Each jaw of a carton clamp hangs from a horizontal slide. An upright piece above the jaw's pad joins slide, air cylinder and jaw. Positions are from the middle of the slide's underside, sideways and down.

- Slide above: M5 screws come down through it at ±48 mm.
- Air cylinder on the outer face, axis 35 mm down: four M8 screws on a 46.5 mm square enter it from the inner face. Its 16 mm rod passes inward.
- Gussets on the outer face: M5 threads at ±65 and ±155, 42 mm down.
- Jaw on the outer face: M8 screws from outside at ±90 and ±130, 58 mm down.
- The jaw's rubber pad begins 75 mm down and is 320 mm wide.
- The cylinder pulls with 1,050 N; the carton pushes back on average 225 mm down.
- Low mass counts. Indoor use, 1,200 a year.

Everything this piece joins lies on two flat faces and one edge, so it can be a flat plate: 320 × 74 mm, cut from 10 mm 6061-T6. The width matches the pad and takes in the outer gussets. The height ends 1 mm above the pad.

The carton pushes 190 mm below the cylinder's line, which makes 1,050 × 0.19 = 200 N m. The gussets pass this to the slide, so the plate itself needn't be a deep bracket.

Screws go in from whichever side can be reached. The jaw's M8 screws come from outside, so their holes are tapped through the full 10 mm. Cylinder and gusset screws come from inside and get clearance holes. The slide's two M5 screws go into 12 mm deep threads in the top edge. A 22 mm hole leaves 3 mm round the piston rod.

Outline and rod hole are laser cut; the screw holes are drilled in a jig, which keeps 1,200 plates alike. Anodising protects the surface.

The part in build123d (millimetres):

```python
"""Jaw head. x runs sideways, y up, and z outward from the inner face.
y = 0 is the clamp's mounting face, 148 mm above the slide's underside, which lies at y = -148."""

import math
from typing import NamedTuple
from build123d import *

X, Y, Z = Vector(1, 0, 0), Vector(0, 1, 0), Vector(0, 0, 1)
PITCH = {3: 0.5, 4: 0.7, 5: 0.8, 6: 1, 8: 1.25, 10: 1.5, 12: 1.75, 16: 2, 20: 2.5, 24: 3}
CLEAR = {3: 3.4, 4: 4.5, 5: 5.5, 6: 6.6, 8: 9, 10: 11, 12: 13.5, 16: 17.5, 24: 26}
CHAMFER_SLOPE, WINDOW_R = math.tan(math.radians(30)), 5  # the lead-in of a milled bore; the corners of a milled window


class Cut(NamedTuple):
    """A machined feature at each of its places, whose z points out of the metal.
    Holes (drill, tap, ream), chamfers and windows go down from the place; faces, bores, spigots, flats and keyseats have their floor there."""
    name: str
    kind: str
    places: list
    d: float
    depth: float
    span: float = 0  # the length of a flat, window or keyseat; the open diameter inside a face or bore; the rough one of a spigot; a fine pitch
    through: bool = False
    sink: float = 0  # the diameter of a countersink
    tip: float = 0.18  # the length of the drill's point over its diameter


def on(point, way, x=None):
    """The place at a point whose z runs along way."""
    return Location(Plane(origin=point, z_dir=way, x_dir=x or (Y if abs(Vector(way).X) > 0.9 else X)))


def spots(centre, points):
    return [centre * Pos(*p) for p in points]


def grid(centre, wide, high=0):
    """Places at the corners of a rectangle, or at the ends of a line."""
    return spots(centre, [(x, y) for x in sorted({-wide / 2, wide / 2}) for y in sorted({-high / 2, high / 2})])


def up(places, by):
    return [p * Pos(0, 0, by) for p in places]


def outline(corners, radius=0):
    """A polygon with its corners rounded to that radius, or to their own third number."""
    with BuildSketch() as flat:
        Polygon(*[corner[:2] for corner in corners], align=None)
        for corner in corners:
            if size := (*corner, radius)[2]:
                fillet(flat.vertices().sort_by_distance(corner[:2])[0], size)
    return flat.sketch


def revolved(points, at=Pos(), radius=0):
    """A solid of revolution from (r, z) corners; radius rounds those that lie off the axis and have no third number."""
    with BuildPart() as solid:
        with BuildSketch(Plane.XZ):
            add(outline([p if p[0] else (*p, 0) for p in points], radius))
        revolve(axis=Axis.Z)
    return at * solid.part


def disc(d, z0, z1, at=Pos()):
    return at * Solid.make_cylinder(d / 2, z1 - z0, Plane.XY.offset(z0))


def block(x0, x1, y0, y1, z0, z1):
    return Solid.make_box(x1 - x0, y1 - y0, z1 - z0, Plane((x0, y0, z0)))


def oval(x0, r0, x1, r1):
    """Two circles on the x axis and the tangents between them."""
    s = (r0 - r1) / (x1 - x0)
    c = math.sqrt(1 - s * s)
    a, b, d, e = (x0 + r0 * s, -r0 * c), (x1 + r1 * s, -r1 * c), (x1 + r1 * s, r1 * c), (x0 + r0 * s, r0 * c)
    with BuildSketch() as flat:
        with BuildLine():
            Line(a, b)
            ThreePointArc(b, (x1 + r1, 0), d)
            Line(d, e)
            ThreePointArc(e, (x0 - r0, 0), a)
        make_face()
    return flat.sketch.face()


def cutter(cut):
    """The room that one feature takes."""
    r = cut.d / 2
    if cut.kind in ("face", "bore"):
        return disc(cut.d, 0, cut.depth)
    if cut.kind == "spigot":
        return disc(cut.span, 0, cut.depth).cut(disc(cut.d, 0, cut.depth))
    if cut.kind == "flat":
        return block(-cut.span / 2, cut.span / 2, -r, r, 0, cut.depth)
    if cut.kind == "keyseat":
        return Solid.extrude(oval(r - cut.span / 2, r, cut.span / 2 - r, r), Z * cut.depth)
    if cut.kind == "window":
        return Solid.extrude(outline([(-cut.span / 2, -r), (cut.span / 2, -r), (cut.span / 2, r), (-cut.span / 2, r)], WINDOW_R).face(), -Z * cut.depth)
    if cut.kind == "chamfer":
        return revolved([(0, -cut.depth - 1), (r - CHAMFER_SLOPE, -cut.depth - 1), (r + cut.depth * CHAMFER_SLOPE, 0), (0, 0)])
    if cut.sink:
        return revolved([(0, 0), (0, -cut.depth), (r, -cut.depth), (r, r - cut.sink / 2), (cut.sink / 2, 0)])
    if cut.through:
        return disc(cut.d, -cut.depth, 0)
    if cut.kind == "drill":
        return revolved([(0, 0), (0, -cut.depth - cut.tip * cut.d), (r, -cut.depth), (r, 0)])
    core, deep = pilot(cut)
    return revolved([(0, 0), (0, -deep - cut.tip * core), (core / 2, -deep), (core / 2, -cut.depth), (r, -cut.depth), (r, 0)])


def pilot(cut):
    """Diameter and depth of the drill that goes before a tap or reamer."""
    return (round(cut.d - PITCH[cut.d], 1), cut.depth + 2.5 * PITCH[cut.d]) if cut.kind == "tap" else (cut.d - 0.3, cut.depth + 1.5)


def machine(cuts):
    """Takes the features out of the part that is being built."""
    if cuts:
        add([place * room for cut in cuts for room in [cutter(cut)] for place in cut.places], mode=Mode.SUBTRACT)


TOP_T = 12
SIDE_H = 36
BEAM_H = 60
BEAM_TOP = -TOP_T - SIDE_H
BEAM_UNDER = BEAM_TOP - BEAM_H
CYLINDER_Z = -183
CARRIAGE_H = 30
JAW_T = 10
JAW_W = 320
JAW_TOP = -223
SLIDE_UNDER = BEAM_UNDER - CARRIAGE_H - JAW_T
GUSSETS = (-155, -65, 65, 155)
EAR_SCREWS = [(side * x, -206) for side in (-1, 1) for x in (90, 130)]
CYLINDER_HOLES = 46.5  # ISO 21287, bore 50
CYLINDER_SCREWS = grid(Pos(0, CYLINDER_Z), CYLINDER_HOLES, CYLINDER_HOLES)
HEAD_SCREW_XS = (-48, 48)
GUSSET_SCREW_POINTS = [(x, SLIDE_UNDER - 42) for x in GUSSETS]
HEAD_CUTS = [Cut("top screws", "tap", [on((x, SLIDE_UNDER, JAW_T / 2), Y) for x in HEAD_SCREW_XS], 5, 12),
             Cut("jaw screws", "tap", spots(Pos(0, 0, JAW_T), EAR_SCREWS), 8, JAW_T, through=True),
             Cut("cylinder screws", "drill", up(CYLINDER_SCREWS, JAW_T), CLEAR[8], JAW_T, through=True),
             Cut("gusset screws", "drill", spots(Pos(0, 0, JAW_T), GUSSET_SCREW_POINTS), CLEAR[5], JAW_T, through=True)]


def head_outline():
    with BuildSketch() as flat:
        with Locations((0, SLIDE_UNDER)):
            RectangleRounded(JAW_W, SLIDE_UNDER - JAW_TOP - 1, 2, align=(Align.CENTER, Align.MAX))
        with Locations((0, CYLINDER_Z)):
            Circle(11, mode=Mode.SUBTRACT)
    return flat.sketch


sketch = head_outline()
thickness = JAW_T
cuts = HEAD_CUTS

with BuildPart() as piece:
    extrude(sketch, thickness, dir=Z)
    machine(cuts)

result = piece.part
```
